Please design the top right member of a laser cutter's welded bed, 4270 mm long. It carries one side of the gantry (1.6 kN) and is also a fume duct for 0.45 m³/s, open at the rear; the bed's front rail is welded across its front end and closes it. Posts 200 mm wide stand under it every 1040 mm.

Datum: front end, top face, centreline.
- Rail bars on top: M8 bolts 15 inboard, eleven from 300 and eleven from 2340, pitch 180.
- End stops: M10 screws 59 outboard, at 414.5, 438.5, 4147.5 and 4171.5. A buffer hits each with up to 11 kN, 21 above the top.
- Limit switches: M3 pairs on the stops' line, 11 apart, about 577.5 and 4008.5.
- Three gates slide on the inner side, 900 long, centred at 865, 1885 and 2905. Shut, they cover 15 to 150 below the top; open, they stand 80 lower.

We need 200 a year.

One closed section can be both beam and duct, so this is a sawn S235 tube, 200 x 150 mm with 10 mm walls. As wide as the posts, it welds straight onto them. Taken as a simple beam between posts, it sags 1600 x 1040³ / (48 x 210,000 x 2.33 x 10⁷) = 0.008 mm under the gantry. The wall gives the M10 stop screws 10 mm of thread, so no inserts are needed.

Inside, 180 x 130 mm leaves 23,400 mm², and the air runs at 19 m/s. Each gate covers six ports of 70 mm, together 23,100 mm², so their open area nearly matches the duct's. Their centres lie 58 mm below the top: they reach from 23 to 93 mm, which the shut gate covers and the open one, with its edge at 95 mm, clears. All holes are drilled and tapped in a jig, through one wall only.

CAD program (build123d, mm):

```python
"""Top chord right."""

from functools import cache
from build123d import *

UP = (0, 0, 1)
LEFT = (-1, 0, 0)
BACK = (0, 1, 0)
CUT = Mode.SUBTRACT
SIDES = (-1, 1)


def row(first, pitch, count):
    return [first + pitch * k for k in range(count)]


def centred(pitch, count, middle=0):
    return row(middle - pitch * (count - 1) / 2, pitch, count)


def pair(half, middle=0):
    return [middle - half, middle + half]


def grid(*axes):
    """All points with these x, y and z; each is a number or a list."""
    xs, ys, zs = (a if isinstance(a, (list, tuple)) else [a] for a in axes)
    return [(x, y, z) for x in xs for y in ys for z in zs]


GANTRY_Y = 1335
Y_STROKE, X_STROKE, SWITCH_MARGIN = (-750, 2300), 1530, 3  # what is cut; a limit switch trips this far past it
Y_OVERRUN = 62
X_OVERRUN = 6
Y_RANGE = tuple(end + side * (SWITCH_MARGIN + Y_OVERRUN) for end, side in zip(Y_STROKE, SIDES))
X_END = X_STROKE / 2 + SWITCH_MARGIN + X_OVERRUN
RAIL_PITCH = 60
X_LANE = 45
Y_LANE = 119
STRIKER = (40, 65, 45)
STOP_HOLES = (32, 56)
BUFFER_L = 32
SWITCH_HOLES = 5.5
SWITCH_EYE = 13
CHORD_X, CHORD_W, CHORD_H, CHORD_Y, BED_TOP = 975, 200, 150, (45, 4315), 655
TOP_WALL = 10
CROSS = 100
CHORD_IN = CHORD_X - CHORD_W / 2
CHORD_L = CHORD_Y[1] - CHORD_Y[0]
CHORD_MID = sum(CHORD_Y) / 2
POST_PITCH = 1040
POST_Y = row(CHORD_Y[0] + CROSS / 2, POST_PITCH, 5)
ZONE = 1020
CROSS_Y = [*row(400, ZONE, 4), POST_Y[-1]]
ZONE_Y = row(CROSS_Y[0] + ZONE / 2, ZONE, 3)
PORT_D, PORT_Z, PORT_PITCH, PORTS = 70, 597, 150, 6
PORT_Y = [y for middle in ZONE_Y for y in centred(PORT_PITCH, PORTS, middle)]
RAIL_X = 915
GUIDE_Y = 2265
Y_RAIL_HOLES = 68
SEAT_L = Y_RAIL_HOLES * RAIL_PITCH / 2
SEAT_BOLTS = grid(RAIL_X + X_LANE, centred(180, 11), 0)
BEAM_H = 215
TOP_RAIL_Y = 45
Y_STRIKER_Y = (60, 396)
X_STRIKER_X = pair(80)


def facing(points, way, lift=0):
    """Places at the points, lifted along the way, with their z pointing that way."""
    return [Plane(Vector(p) + Vector(way) * lift, z_dir=way).location for p in points]


def drill(points, way, d, depth):
    """Holes into a face that looks that way."""
    with Locations(*facing(points, way)):
        Cylinder(d / 2, depth, align=(Align.CENTER, Align.CENTER, Align.MAX), mode=CUT)


def outline(points):
    """A sketch through the points; a third number rounds that corner."""
    face = Face(Wire.make_polygon([p[:2] for p in points]))
    for p in points:
        if len(p) == 3 and p[2] > 0:
            face = face.fillet_2d(p[2], [face.vertices().sort_by_distance((p[0], p[1], 0))[0]])
    return face if face.normal_at().Z > 0 else -face


def box_section(w, h, wall, r=None):
    r = 1.5 * wall if r is None else r
    corners = [(-1, -1), (1, -1), (1, 1), (-1, 1)]
    outer, inner = (outline([(a * (w / 2 - d), b * (h / 2 - d), r - d) for a, b in corners]) for d in (0, wall))
    return Face(outer.outer_wire(), [inner.outer_wire()])


def along_y(section, y0, y1, mode=Mode.ADD):
    """Extrudes a section in x and z."""
    extrude(Plane.XZ.offset(-y0) * section, y1 - y0, dir=BACK, mode=mode)


def placed(frame, points):
    return [tuple((frame * Pos(*p)).position) for p in points]


def stop_frames(ends, z, turns):
    """Places of the two stops of an axis: origin under the block's face, y pointing away from the stroke."""
    return [Pos(x, y, z) * Rot(0, 0, turn) for (x, y), turn in zip(ends, turns)]


STOP_OFF = STRIKER[1] / 2 + BUFFER_L
Y_STOPS = stop_frames([(RAIL_X + Y_LANE, GANTRY_Y + y + end + s * STOP_OFF) for y, end, s in zip(Y_STRIKER_Y, Y_RANGE, SIDES)], BED_TOP, (180, 0))
X_STOPS = stop_frames([(x + s * (X_END + STOP_OFF), TOP_RAIL_Y + X_LANE) for x, s in zip(X_STRIKER_X, SIDES)], BEAM_H, (90, -90))
STOP_FEET = grid(0, STOP_HOLES, 0)
Y_SWITCHES, X_SWITCHES = ([stop * Pos(0, -BUFFER_L - way - SWITCH_EYE, 0) for stop in frames] for frames, way in ((Y_STOPS, Y_OVERRUN), (X_STOPS, X_OVERRUN)))
SWITCH_FEET = grid(0, pair(SWITCH_HOLES), 0)
SEAT_Y = pair(SEAT_L / 2, GUIDE_Y)


@cache
def make_top_chord_right(switches=True):
    """Carries rail and rack, and is the fume duct of its side.

    Its origin is the tube's middle: the front end lies at y = -2135, the top face at z = 75, and inboard is -x."""
    own = Pos(-CHORD_X, -CHORD_MID, CHORD_H / 2 - BED_TOP)
    with BuildPart() as chord:
        along_y(box_section(CHORD_W, CHORD_H, TOP_WALL), -CHORD_L / 2, CHORD_L / 2)
        drill(placed(own, grid(CHORD_IN, PORT_Y, PORT_Z)), LEFT, PORT_D, TOP_WALL)
        for y in SEAT_Y:
            drill(placed(own * Pos(0, y, BED_TOP), SEAT_BOLTS), UP, 8, TOP_WALL)
        for stop, switch in zip(Y_STOPS, Y_SWITCHES):
            drill(placed(own * stop, STOP_FEET), UP, 10, TOP_WALL)
            if switches:
                drill(placed(own * switch, SWITCH_FEET), UP, 3, TOP_WALL)
    return chord.part


result = make_top_chord_right()
```
